The ejector arm of a pipette comes off for steam cleaning at 121 °C, by finger and without tools. This clip holds it on its rod. Measure from the rod's axis toward the shaft, and heights from the handle's lower face.

The clip is welded across two ears of the arm, 4.5 mm wide overall, whose faces are 1.55 mm from the axis, from height 15.8 to 22.8. The rod is 3 mm thick. It tapers from full size at 12.5 to a 1.8 mm neck at 5.5, and the neck ends at 4 in a square shoulder, back to 3 mm. The rod's point ends at 1. Sliding the arm up must snap the clip behind the shoulder; pressing toward the shaft must free it.

The pull to hold is 2 N. Fingers reach it only below height 0, where a nut begins 6.8 mm from the axis. The arm runs down there too, behind the clip: a channel 7.6 mm wide, open toward the shaft, whose edges lie 3 mm from the axis at −7. 20,000 a year.

One leaf of 0.3 mm spring steel does it all. It is pierced, blanked and bent, with inner radii of 1.2 mm, four thicknesses, so it doesn't crack.

The upper part, 4.8 mm wide, lies flat on the ears. From height 12.5 the leaf leans in along the rod's taper until it touches the neck. An eye, 2.7 × 2.8 mm, lets the rod's end through. Its upper edge, at 4.2, sits behind the shoulder with 0.2 mm of play.

To free it the leaf must move 0.6 mm at the shoulder, 11.8 mm below the ears. The stress is about 3 × 190,000 × 0.3 × 0.6 / (2 × 11.8²) = 370 MPa, well within hard 301.

Below the eye the leaf turns out to a tab 3.6 mm from the axis, which leaves room to press it before it meets the nut. The tab is 12 mm wide with rounded corners and reaches down to −7. The arm covers its middle, so 2.2 mm stands out on each side, for thumb and forefinger to press.

CAD program (CadQuery, mm):

```python
"""Release clip. Its eye locks on the pushrod; pressing the tab toward the shaft lifts it off.

X is measured from the shaft's axis, with the pushrod's axis at 18.8; Z is 0 at the handle's lower face.
"""

import cadquery as cq

DECK_Z = 23.5
EJECTOR_X = 18.8
CLIP_T = 0.6
CATCH_Z = 4
CATCH_R = 0.9
CATCH_W = 1.5
CATCH_TOP = 12.5
SLEEVE_R = 1.55
LEAF_T = 0.3
CLIP_Z = DECK_Z - CLIP_T
ARM_TOP = CLIP_Z - 0.06
LEAF_X, LEAF_TOP, LEAF_W, LEAF_BEND = EJECTOR_X - SLEEVE_R - LEAF_T / 2, ARM_TOP - 0.5, 4.8, 4 * LEAF_T
TAB_X, TAB_W, TAB_TOP, TAB_END, EYE_W, EYE_H = 15.2, 12, -1.5, -7, 2.7, 2.8  # the clip's finger tab and its eye
LEAF_IN = LEAF_X + (SLEEVE_R - CATCH_R) * (1 + CATCH_W / (CATCH_TOP - CATCH_Z))
LEAF = [(LEAF_X, LEAF_TOP), (LEAF_X, CATCH_TOP), (LEAF_IN, CATCH_Z - CATCH_W), (TAB_X, 0), (TAB_X, TAB_END)]

path = cq.Wire.makePolygon([cq.Vector(x, 0, z) for x, z in LEAF]).fillet(LEAF_BEND + LEAF_T / 2)
strip = cq.Workplane("XY", origin=(LEAF_X, 0, LEAF_TOP)).rect(LEAF_T, 2 * TAB_W).sweep(path)

leaf = (
    cq.Workplane("YZ")
    .center(0, (LEAF_TOP + TAB_TOP) / 2)
    .rect(LEAF_W, LEAF_TOP - TAB_TOP)
    .extrude(EJECTOR_X)
)
tab = (
    cq.Workplane("YZ")
    .center(0, (TAB_TOP + TAB_END) / 2)
    .rect(TAB_W, TAB_TOP - TAB_END)
    .extrude(EJECTOR_X)
    .edges("|X")
    .fillet(1.5)
)
eye = (
    cq.Workplane("YZ")
    .center(0, CATCH_Z + 0.2 - EYE_H / 2)
    .rect(EYE_W, EYE_H)
    .extrude(EJECTOR_X)
)

result = strip.intersect(leaf.union(tab).cut(eye))
```
